- Job: closes the lower end of a table leg and holds the screw of its levelling foot.
- Leg: stainless box tube, 50 x 50 mm, 2 mm wall, outside corners of 4 mm radius. Datum: the tube's lower end, on its axis.
- Foot: M16 x 2 spindle, 80 mm long, on the axis. Its shoulder sits 25 mm below the datum at the normal setting. An 8 mm lock nut needs its place within those 25 mm.
- Load: 2 kN down, when the table rocks on two of its four feet. The foot is anchored, so knocks against the table also push the spindle sideways.
- Wet floor, washed daily.
- 48 a year.

The plate has to carry a thread in the end of a thin tube and hold the spindle upright. I make it from 304, like the leg, so that it can be welded on and left bare on a wet floor. It is laser-cut to 50 x 50 mm with 4 mm corners, which follows the tube's outline and leaves no ledge for water.

Thickness is the real choice. The lock nut leaves 17 mm of the 25, and I use 15. That gives the M16 thread 7.5 turns, nearly one diameter, so a sideways push is spread along the spindle. A 5 mm plate would hold the 2 kN too, but with 2.5 turns the spindle would rock.

The hole is drilled and tapped through in the middle. The spindle can then run up into the hollow leg as the foot is adjusted.

The part in build123d (millimetres):

```python
"""Foot plate. z = 0 is its underside; the tube's lower end, the datum, is its top face at z = 15."""

from build123d import *

CORNER = 4  # outside radius of box tube
TUBE = 50
FOOT_PLATE_T = 15


def pierce(d, *points):
    with Locations(*points):
        Circle(d / 2, mode=Mode.SUBTRACT)


def blank(w, h, *patterns, r=0, centre=(0, 0)):
    """A rectangle with patterns of holes, each (diameter, points)."""
    with BuildSketch() as face:
        with Locations(centre):
            RectangleRounded(w, h, r) if r else Rectangle(w, h)
        for d, points in patterns:
            pierce(d, *points)
    return face.sketch


with BuildPart() as plate:
    extrude(blank(TUBE, TUBE, (16, [(0, 0)]), r=CORNER), FOOT_PLATE_T)

result = plate.part
```
